- Runs through the welded tail of a nail clipper and is the pivot of its file.
- Stack, from the bottom: two hardened steel jaws, 1.6 mm each, then the file, 0.6 mm thick. All three have 5 mm holes.
- The file's eye is bowed and stands 0.8 mm high when free. It must be held at 0.72 mm, where it pushes back with about 90 N for good. That push is the file's only brake.
- A 2.4 mm ball chain has to pass through the middle.
- The folded thumb lever rests on the upper end, so that end should be smooth and stand no more than 1 mm above the file.
- Goes in from above and must be closed in a simple bench press, with no adjusting.
- Wet hands, tap water. 500,000 a year.

The chain decides the form: a tube with a 4 mm bore and a 4.8 mm shank, which drops into the 5 mm holes. The 0.4 mm wall carries the file's 90 N at 90 / 5.5 = 16 MPa.

Each end has a 6.2 mm rim, 0.6 mm high, which reaches 0.6 mm past the edge of the hole. Between the rims is 3.92 mm: two jaws at 1.6 plus the eye at 0.72. The press tool must not set that whole height: the eye is pressed down by only 0.08 mm, so jaws just 0.02 mm thinner each would halve its push to 45 N. Instead the tool rests on the upper jaw beside the eye and holds the top of the upper rim 0.72 + 0.6 = 1.32 mm above that face, while the lower rim is rolled up against the lower jaw. Then the jaws' thickness drops out, but the upper rim's own height counts: each 0.01 mm that it is too low costs 0.01 / 0.08 × 90 = 11 N of push. So that rim is coined to 0.6 ± 0.01 mm, nickel included, and nobody tunes the file's drag. The rims are rounded 0.5 mm for the lever and the chain.

One rim is headed with the tube; the other is rolled over after fitting. Rolling takes the outside from 4.8 mm to 6.2 mm, a stretch of 29%, so I use C260 brass, annealed after heading. Nickel plating protects it from the damp.

CAD program (FreeCAD, mm):

```python
"""Rivet."""

import FreeCAD as App
import Part
from FreeCAD import Vector

JAW_SHEET = 1.6
FILE_SHEET = 0.6
BOW, DRAG = 0.2, 0.08  # the file's eye is bowed like a spring washer, by BOW when free; the rivet presses it down by DRAG, with 90 N
RIVET_D, RIVET_BORE = 4.8, 4
RIM_D, RIM_HEIGHT, RIM_ROUND = 6.2, 0.6, 0.5
GRIP = 2 * JAW_SHEET + FILE_SHEET + BOW - DRAG

bottom = Vector(0, 0, -GRIP / 2 - RIM_HEIGHT)
length = GRIP + 2 * RIM_HEIGHT
wall = Part.makeCylinder(RIM_D / 2, length, bottom).cut(
    Part.makeCylinder(RIVET_BORE / 2, length, bottom)
)
circles = [e for e in wall.Edges if isinstance(e.Curve, Part.Circle)]
wall = wall.makeFillet(RIM_ROUND, circles)

groove_bottom = Vector(0, 0, -GRIP / 2)
groove = Part.makeCylinder(RIM_D, GRIP, groove_bottom).cut(
    Part.makeCylinder(RIVET_D / 2, GRIP, groove_bottom)
)
rivet = wall.cut(groove)

result = rivet
Part.show(result)
```
